Two battery packs, each 77 × 193 × 66 mm and 1.95 kg, ride side by side in a trough on top of a spraying drone's plastic tank, and this part carries them. Measure from the aircraft's centre, nose towards -y. The packs are centred at x = ±39, y = -42, and 20 mm straps pass round them and under their support at y = -85 and 10. Each pack rests on two foam pads, 42 × 22 mm and 2 mm thick, centred at y = -123 and 39. The tank has M4 inserts at x = ±40, y = -147, 63 and 98, with 3 mm spacers on them; as moulded, its sizes may stray by 1%. At spacer height the trough is 170 mm wide, ends at y = 112 and is open at the nose. The packs run warm and need air from below. A climb at full thrust multiplies their weight by 2.3 with a full tank and by 3.9 with an empty one. The firm builds 1,000 aircraft a year.

Packs weighing 3.9 kg press down with about 150 N in a hard climb with an empty tank. The front and middle supports carry it, as the rear pair lies behind the packs. The pads are 24 mm inside those supports, so the sheet bends with 75 N × 24 mm = 1,800 N mm. Even if only the 52 mm of width that no slot touches took this, 1.5 mm sheet would see 92 MPa, half the yield strength of 5052-H32, so thin sheet is enough. I laser-cut 1.5 mm 5052-H32, which also bends well, and 1,000 a year wouldn't repay a press tool.

The plate is 168 × 264 mm, with its front corners cut off. One per cent over the 210 mm between the front and middle inserts is 2.1 mm. So only the pair at y = 63 has round 5.5 mm holes; the other four are slots, 10 mm long fore and aft. The plate stays located, and any tank fits.

Seven slots of 62 × 8 mm under each pack, set at 30°, let air through from the 3 mm gap below. Narrow slots at x = ±79 take the straps, just outside the packs. A 14 mm tongue is bent down over the tank's nose.

The model, in CadQuery:

```python
"""Battery plate."""

import math

import cadquery as cq

BATTERY, BATTERY_Y = (77, 193, 66), -42
BAY_PLATE = (168, 264)
BAY_PLATE_Y = -24
BAY_PLATE_T = 1.5
BAY_SCREW_X, BAY_SCREW_Y = 40, (-147, 63, 98)
TANK_PLAY, TANK_SLOT = 5.5, 10  # holes and slots for M4 that take the 1% by which a moulded tank strays
BAY_NOSE, BAY_TONGUE, BAY_TONGUE_Y = 32, (14, 24), -171
BAY_SLOT, BAY_SLOTS, BAY_SLOT_X, BAY_SLOT_PITCH = (62, 8), 7, 38, 21
BELT_Y = (-85, 10)
BELT_W = 20
BOTH = (-1, 1)
BAY_SCREWS = [(s * BAY_SCREW_X, y) for y in BAY_SCREW_Y for s in BOTH]


def bay_plate(tongue_end):
    (wide, long), half = BAY_PLATE, BAY_TONGUE[0] / 2
    front, back = BAY_PLATE_Y - long / 2, BAY_PLATE_Y + long / 2
    right = [(half, tongue_end), (half, front), (wide / 2 - BAY_NOSE, front), (wide / 2, front + BAY_NOSE), (wide / 2, back)]
    plate = (
        cq.Workplane("XY")
        .polyline(right + [(-x, y) for x, y in reversed(right)])
        .close()
        .extrude(BAY_PLATE_T)
        .edges("|Z and (not <Y)")
        .fillet(4)
    )
    cuts = (
        cq.Workplane("XY")
        .pushPoints([(s * (BATTERY[0] + 2), y) for s in BOTH for y in BELT_Y])
        .slot2D(BELT_W + 4, 3, 90)
    )
    for s in BOTH:  # herringbone of cooling slots
        cuts = cuts.pushPoints(
            [(s * BAY_SLOT_X, BATTERY_Y + BAY_SLOT_PITCH * (k - (BAY_SLOTS - 1) / 2)) for k in range(BAY_SLOTS)]
        ).slot2D(*BAY_SLOT, s * 30)
    cuts = (
        cuts.pushPoints(BAY_SCREWS[2:4])
        .circle(TANK_PLAY / 2)
        .pushPoints(BAY_SCREWS[:2] + BAY_SCREWS[4:])
        .slot2D(TANK_SLOT, TANK_PLAY, 90)
        .extrude(BAY_PLATE_T)
    )
    return plate.cut(cuts)


wide, drop = BAY_TONGUE
inner, outer = BAY_PLATE_T, 2 * BAY_PLATE_T  # radii of the tongue's bend
diagonal = math.sqrt(0.5)
tongue = (  # tongue over the tank's nose
    cq.Workplane("YZ")
    .moveTo(BAY_TONGUE_Y, BAY_PLATE_T)
    .threePointArc(
        (BAY_TONGUE_Y - outer * diagonal, -BAY_PLATE_T + outer * diagonal),
        (BAY_TONGUE_Y - outer, -BAY_PLATE_T),
    )
    .lineTo(BAY_TONGUE_Y - outer, -BAY_PLATE_T - drop)
    .lineTo(BAY_TONGUE_Y - inner, -BAY_PLATE_T - drop)
    .lineTo(BAY_TONGUE_Y - inner, -BAY_PLATE_T)
    .threePointArc(
        (BAY_TONGUE_Y - inner * diagonal, -BAY_PLATE_T + inner * diagonal),
        (BAY_TONGUE_Y, 0),
    )
    .close()
    .extrude(wide / 2, both=True)
)

result = bay_plate(BAY_TONGUE_Y).union(tongue, clean=True)
```
